- Guides both fingers of a small parallel gripper, and is fixed to the gripper's servo.
- Datum: servo axis, on the front tabs; x is the sliding direction, y points to the servo's tail, z forward.
- Servo: M2 nuts at x = ±13.5, y = 8, 16, 24 and 32. A raised front, 20.8 mm wide and 2.7 mm high, runs toward +y. The horn is 22 mm across.
- A crank of 24 mm diameter turns between z = 5 and 12.
- Fingers: each carriage is 25 mm long, its inner end 2.25 mm from the axis when shut and 19 mm when open. It has a pocket 33.6 mm wide from z = 6.3 to 9.5, and below that a mouth 29.4 mm wide. The carriage reaches down to z = 3.5.
- Pinch force about 35 N at the pads, some 20 mm in front of the links that pull the fingers, so each finger tilts as it grips.
- Runs dry, against nylon.
- 250 a year.

The rail must hold tilting fingers and let them slide without grease, so I choose acetal. An extruded profile would suit the section, but 250 pieces of 77 mm are only 19 m a year, too little for a die. It is milled, with a T-slot cutter for the undercuts.

Two walls, 2 mm thick, stand 25 mm apart inside, which clears the crank by 0.5 mm a side. Each ends in a lip that overhangs outward by 2 mm and is 2.8 mm thick. In the fingers' pockets that leaves 0.2 mm in front and behind.

At 77 mm long, the rail still holds 38.5 − 19 = 19.5 mm of each carriage when fully open.

The back plate is 3 mm thick and cut out for the horn and the raised front. It narrows toward the servo's tail and takes screws at y = 8 and 32, the widest spacing that the tabs offer.

The part in CadQuery (millimetres):

```python
"""Gripper rail. A back plate on the gripper servo's tabs, and two walls whose lips the fingers hook round."""

import cadquery as cq

CORNER = 1
CLEAR = {2: 2.2, 2.5: 2.7, 3: 3.4}
SMALL = dict(side=13.5, rows=(8, 16, 24, 32), boss=(20.8, 33), horn_d=22)
RAIL_L, RAIL_T, RAIL_IN, RAIL_OUT, LIP_OUT = 77, 3, 12.5, 14.5, 16.5
LIP_BACK = 6.5
LIP_FRONT = 9.3
RAIL_GUSSET, GUSSET_R = [(34.5, LIP_OUT), (17, 29), (17, 35.5)], 5
RAIL_ROWS = (SMALL["rows"][0], SMALL["rows"][-1])
RAIL_PLAY = 0.3


def pair(x, y):
    return [(-x, y), (x, y)]


def both_sides(right):
    return right + [(-x, y) for x, y in reversed(right)]


def small_tab_holes(rows):
    return [p for y in rows for p in pair(SMALL["side"], y)]


plate = (
    cq.Workplane("XY")
    .polyline(both_sides([(RAIL_L / 2, -RAIL_OUT), (RAIL_L / 2, LIP_OUT), *RAIL_GUSSET]))
    .close()
    .extrude(RAIL_T)
)
plate = (
    plate.edges("|Z")
    .filter(lambda e: (round(abs(e.Center().x), 1), round(e.Center().y, 1)) in RAIL_GUSSET[:2])
    .fillet(GUSSET_R)
)
plate = plate.edges("|Z and >Y").fillet(CORNER)

wall = (
    cq.Workplane("YZ")
    .polyline([(RAIL_IN, RAIL_T), (RAIL_OUT, RAIL_T), (RAIL_OUT, LIP_BACK), (LIP_OUT, LIP_BACK), (LIP_OUT, LIP_FRONT), (RAIL_IN, LIP_FRONT)])
    .close()
    .extrude(RAIL_L / 2, both=True)
)

# room for the servo's horn and raised front
horn = cq.Workplane("XY").circle(SMALL["horn_d"] / 2 + 2 * RAIL_PLAY).extrude(RAIL_T + RAIL_PLAY)
front = (
    cq.Workplane("XY")
    .rect(SMALL["boss"][0] + 2 * RAIL_PLAY, RAIL_L, centered=(True, False))
    .extrude(RAIL_T + RAIL_PLAY)
)

holes = cq.Workplane("XY").pushPoints(small_tab_holes(RAIL_ROWS)).circle(CLEAR[2] / 2).extrude(RAIL_T)

rail = plate.union(wall).union(wall.mirror("XZ")).cut(horn.union(front)).cut(holes)

result = rail
```
